- Two of these carry a 1:1 toothed belt inside a robot's wrist, one on the motor and one on the reducer's input shaft. Need: 3,000 a year.
- Belt: S4.5M, 6 mm wide, 158 teeth, shafts 310.5 mm apart.
- Datum on both shafts: the shoulder that the pulley rests on. Beyond it the shaft is 8 mm across and 10 long, with a 2 mm key from 1 to 9 and an M3 thread in its end.
- The belt's middle runs at 7.25.
- A steel washer, 32 × 1.5 mm, is screwed on at 11 and guides the belt on that side.
- On the reducer's side a bearing's inner ring, 19 mm across, lies flush with the shoulder. The housing round it has a 24 mm bore and stands 1.2 mm past the shoulder.
- Peak torque 0.9 N m, up to 6,000 rpm, frequent reversals. Dry and enclosed.

The belt is 711 mm long and twice the shaft distance is 621. The remaining 90 mm is 20 pitches, so each pulley has 20 teeth. Pitch diameter is 28.65 mm, and the peak belt pull is 0.9 / 0.0143 = 63 N.

With so little force and so many reversals, low inertia matters more than strength. I turn the pulley from 6061 bar and mill the grooves.

Both shaft ends are alike, so one pulley serves both. The tight spot is the bearing housing. An 18 mm hub, 2 mm long, rests on the shoulder and the inner ring, clear of the outer one, and lifts the flange 0.8 mm off the housing.

The flange is 32 mm across, like the washer opposite. Leaving that second side open lets the grooves be milled straight out of the end and the belt slip on sideways. The toothed face is 7.5 mm wide for the 6 mm belt. The keyway is broached right through.

The part in build123d (millimetres):

```python
"""Bend pulley. The shaft's shoulder lies at z = 10, so levels here are 10 more than in the brief; the shaft's end points to +z."""

import math
from dataclasses import dataclass
from build123d import *

def outline(points):
    """A polygon through (u, v) or (u, v, corner radius)."""
    with BuildSketch() as sketch:
        with BuildLine():
            Polyline(*[p[:2] for p in points], close=True)
        make_face()
        for u, v, radius in (p for p in points if len(p) == 3):
            fillet(sketch.vertices().sort_by_distance((u, v, 0))[0], radius)
    return sketch.sketch


def spun(profile, place=Location()):
    """A profile of (radius, level) or (radius, level, corner radius), revolved about the z of place."""
    with BuildPart() as solid:
        revolve((Plane.XZ * outline(profile)).faces(), Axis.Z)
    return place * solid.part


def spot(side, level, point=(0, 0)):
    """A place on a face that looks to side, such as "-Y", at that level of the axis; point gives the other two coordinates in their order."""
    k = "XYZ".index(side[1])
    origin, normal = [*point], [0, 0]
    origin.insert(k, level)
    normal.insert(k, int(side[0] + "1"))
    return Plane(tuple(origin), x_dir=(0, 1, 0) if k == 0 else (1, 0, 0), z_dir=tuple(normal)).location


def rod(d, start, end, place=Location(), edge=0):
    rim = (edge,) if edge else ()
    return spun([(0, start), (d / 2, start, *rim), (d / 2, end, *rim), (0, end)], place)


def block(x0, x1, y0, y1, z0, z1, edge=0):
    with BuildPart() as box:
        with Locations(((x0 + x1) / 2, (y0 + y1) / 2, (z0 + z1) / 2)):
            Box(x1 - x0, y1 - y0, z1 - z0)
        if edge:
            fillet(box.edges(), edge)
    return box.part


def slab(sketch, plane, start, end, edge=0):
    """The sketch between two levels of the plane's normal."""
    with BuildPart() as solid:
        extrude((plane.offset(start) * sketch).faces(), end - start, dir=plane.z_dir)
        if edge:
            ends = solid.faces().filter_by(plane).sort_by(Axis(plane.origin, plane.z_dir))
            fillet(ends[0].edges() + ends[-1].edges(), edge)
    return solid.part


def polar(radius, angle):
    return radius * math.cos(angle), radius * math.sin(angle)


LEAD = 0.5
SEAL_RAMP = (1.5, 25)  # a seal track starts so much lower a side, under the free lip, and rises at this angle


@dataclass
class Feature:
    name: str
    side: str
    level: float

    def depth(self, floor):
        return (self.level - floor) * int(self.side[0] + "1")

    def sunk(self, profile, points):
        """A profile of (radius, depth), revolved at each point."""
        cutter = spun([(r, -depth) for r, depth in profile], Rot(0, 0, 17))
        return [spot(self.side, self.level, p) * cutter for p in points]


@dataclass
class Grooves(Feature):
    """The grooves of a pulley for S4.5M belts: arched flanks, a round root and rounded tips."""
    teeth: int
    floor: float
    centre: tuple = (0, 0)

    def line(self, cutter=0.0):
        """Half of the groove that lies along x, or a line so far inside it: at the tip, where the flank begins, and where it ends."""
        pitch, (flank, root, edge) = self.teeth * BELT_PITCH / (2 * math.pi), GROOVE
        lag, rim = math.asin(BELT_TOOTH[0] / 2 / pitch), pitch - BELT_CORD - edge
        pivot = Vector(polar(pitch, -lag))
        corner = Vector(polar(rim, math.acos((pitch ** 2 + rim ** 2 - (flank + edge) ** 2) / (2 * pitch * rim)) - lag))
        bottom = Vector(pivot.X - math.sqrt((flank - root) ** 2 - pivot.Y ** 2), 0)
        return [corner + corner.normalized() * (edge + cutter), *(pivot + (p - pivot).normalized() * (flank - cutter) for p in (corner, bottom))]

    def room(self):
        (tip, upper, lower), (flank, root, edge) = self.line(), GROOVE
        with BuildSketch() as groove:
            with BuildLine():
                Polyline((tip.X + 1, 0), tip + (1, 0), tip)
                RadiusArc(tip, upper, edge)
                RadiusArc(upper, lower, -flank)
                mirror(about=Plane.XZ)
                RadiusArc(lower, (lower.X, -lower.Y), -root)
            make_face()
        return [Rot(0, 0, 360 * k / self.teeth) * slab(groove.sketch, Plane.XY, self.floor, self.level + 0.5) for k in range(self.teeth)]


def machine(features):
    """Cuts the features out of the part that is being built."""
    for feature in features:
        add(feature.room(), mode=Mode.SUBTRACT, clean=False)


@dataclass
class Turning:
    """A turned body along z from start. Steps are (diameter, up to), or (diameter, up to, diameter there) for a cone; outside corners have a lead-in, save on diameters under 5.5 and in bores under 9.5."""
    start: float
    outside: list
    inside: list = None
    recess: tuple = None  # a groove in the bore: diameter, from, to
    ramp: tuple = None  # the end of a track that enters a lip seal: diameter, level
    groove: tuple = None  # a groove in the outside: diameter, from, to

    def line(self, steps, way):
        points, z = [], self.start
        for k, (d, end, *cone) in enumerate(steps):
            first, last = d / 2, (cone or [d])[0] / 2
            before = steps[k - 1][::2][-1] / 2 if k else first - way
            after = steps[k + 1][0] / 2 if k + 1 < len(steps) else last - way
            leads = [LEAD if d >= 9.5 - 4 * (way > 0) and way * (r - other) > LEAD else 0 for r, other in ((first, before), (last, after))]
            points += self.corner(first, z, leads[0], way, 1) + self.corner(last, end, leads[1], way, -1)[::-1]
            z = end
        return [p for p, q in zip(points, points[1:] + [None]) if p != q]

    def corner(self, r, level, lead, way, onward):
        """From the end face at that level to the round face."""
        if self.ramp and level == self.ramp[1] and abs(2 * r - self.ramp[0]) < LEAD:
            foot = self.ramp[0] / 2 - SEAL_RAMP[0]
            return [(foot, level), (r, level + onward * (r - foot) / math.tan(math.radians(SEAL_RAMP[1])))]
        return [(r - way * lead, level), (r, level + onward * lead)]

    def lines(self):
        return self.line(self.outside, 1), self.line(self.inside or [(0, self.outside[-1][1])], -1)

    def section(self):
        outer, inner = self.lines()
        return (Plane.XZ * outline(outer + inner[::-1])).faces()


SHAFT_SHOULDER = 10
KEY_DEPTHS = {2: (1.2, 1), 3: (1.8, 1.4), 5: (3, 2.3), 6: (3.5, 2.8)}  # DIN 6885: in the shaft, in the hub
BELT_PITCH = 4.5
BELT_CORD = 0.38
MOTORS_BELOW = -46
PULLEY = (12, 13.5, 21, 22.5)  # flange from, teeth from, teeth to, rim washer to
BELT_TOOTH, GROOVE = (2.93, 1.71), (3, 1, 0.5)  # S4.5M tooth: wide, high; radii of the groove: flank, root, tip


@dataclass(frozen=True)
class Belt:
    """A toothed belt from the pulley on the bend axis to its motor's pulley."""
    teeth: int
    driven: int
    driving: int

    @property
    def radii(self):
        return [n * BELT_PITCH / (2 * math.pi) for n in (self.driven, self.driving)]

    @property
    def centres(self):
        large, small = self.radii
        rest = self.teeth * BELT_PITCH - math.pi * (large + small)
        return (rest + math.sqrt(rest ** 2 - 8 * (large - small) ** 2)) / 4

    @property
    def motor(self):
        return -math.sqrt(self.centres ** 2 - MOTORS_BELOW ** 2), MOTORS_BELOW

    def lay(self, up):
        """In the pulleys' plane, whose y is up (1) or down (-1): the motor's place, the angle at which the belt leaves, its wrap there and its free run."""
        (large, small), motor = self.radii, (self.motor[0], up * self.motor[1])
        half = math.acos((large - small) / self.centres)
        return motor, math.atan2(motor[1], motor[0]) % (2 * math.pi) - half, 2 * half, self.centres * math.sin(half)

    def motor_phase(self, up):
        (large, small), (_, leaves, _, run) = self.radii, self.lay(up)
        return math.degrees(leaves - (large * leaves + run) / small) % (360 / self.driving)


BEND_BELT = Belt(158, 20, 20)


def turned(blank, cuts=(), teeth=None, keyway=None):
    """Revolves the blank, then cuts teeth, keyway (bore, wide, from, to) and holes."""
    with BuildPart() as piece:
        revolve(blank.section(), Axis.Z)
        if blank.recess:
            add(rod(*blank.recess), mode=Mode.SUBTRACT)
        if blank.groove:
            add(make_sleeve(2 * blank.groove[0], *blank.groove), mode=Mode.SUBTRACT)
        if teeth:
            extrude(teeth.gaps(), teeth.end - teeth.start, dir=(0, 0, 1), mode=Mode.SUBTRACT)
        if keyway:
            bore, wide, start, end = keyway
            add(block(0, bore / 2 + KEY_DEPTHS[wide][1], -wide / 2, wide / 2, start, end), mode=Mode.SUBTRACT)
        machine(cuts)
    return piece.part


def pulley_plan(teeth, hub):
    """Blank, grooves and keyway of a belt pulley; the washer screwed on at the open end is the second flange."""
    tip, (flange, start, end, _) = round(teeth * BELT_PITCH / math.pi - 2 * BELT_CORD - 0.02, 2), PULLEY
    blank = Turning(SHAFT_SHOULDER, [(hub, flange), (round(tip) + 4, start), (tip, end)], [(8, end)])
    grooves = Grooves("belt grooves", "+Z", end, teeth, start + 0.2)
    return blank, [grooves], None, (8, 2, SHAFT_SHOULDER, end)


BEND_PULLEY = pulley_plan(BEND_BELT.driven, 18)


def make_sleeve(d, bore, start, end):
    return spun([(bore / 2, start), (d / 2, start), (d / 2, end), (bore / 2, end)])


result = turned(*BEND_PULLEY)
```
